- An elastic ring on the road side of a skateboard truck's steering ring. The adjusting nut squeezes it to set how stiffly the board leans.
- It has 10 mm of height at the normal setting, on a 9.53 mm pin, and must be under light squeeze there.
- Steering-ring end: a seat 24.2 mm across, 2.5 mm deep, with a 1.5 mm corner radius.
- Nut end: a steel cup washer about 18 mm inside its rim, 0.7 mm deep, with a 2 mm corner radius.
- An aluminium wall stands 12.5 mm from the steering ring's axis, beside the washer.
- The steering ring rocks up to 24 degrees on the pin and must be pushed back.
- Outdoor use. Yearly need: 40,000.

The nearby wall decides the shape. A straight 24 mm bushing would need a cup washer of about 27 mm, whose 13.5 mm radius would run into the wall at 12.5 mm. So the bushing tapers from 24 mm in the seat to 17.5 mm in the small washer.

It is injection moulded in 90A polyurethane, which gives way as the steering ring rocks and springs back.

- Free height is 11 mm in a 10 mm space, for 1 mm of squeeze at the normal setting.
- The edges have radii of 1.5 mm at the seat and 2 mm at the washer, like the metal they press on.
- The bore is 9.7 mm at the wide end and opens to about 9.9 mm at the narrow end, as draft for the core pin.

CAD program (CadQuery, mm):

```python
"""Cone bushing."""

import math
import cadquery as cq

BLEND_R = 1.5
BUSHING_D = 24
CONE_END_D = 17.5
BUSHING_BORE = 9.7
PIN_DRAFT = 0.6
CONE_H = 11
WASHER_R = 2


def tan(a): return math.tan(math.radians(a))


washer_end_d = CONE_END_D
height = CONE_H
blend_mid = BLEND_R * (1 - math.sqrt(0.5))

result = (
    cq.Workplane("XZ")
    .moveTo(BUSHING_D / 2 - BLEND_R, height)
    .lineTo(BUSHING_BORE / 2, height)
    .lineTo(BUSHING_BORE / 2 + height * tan(PIN_DRAFT), 0)
    .lineTo(washer_end_d / 2, 0)
    .lineTo(BUSHING_D / 2, height - BLEND_R)
    .threePointArc((BUSHING_D / 2 - blend_mid, height - blend_mid),
                   (BUSHING_D / 2 - BLEND_R, height))
    .close()
    .revolve(360, (0, 0, 0), (0, 1, 0))
    .faces("<Z")
    .edges(cq.selectors.RadiusNthSelector(-1))
    .fillet(WASHER_R)
)
```
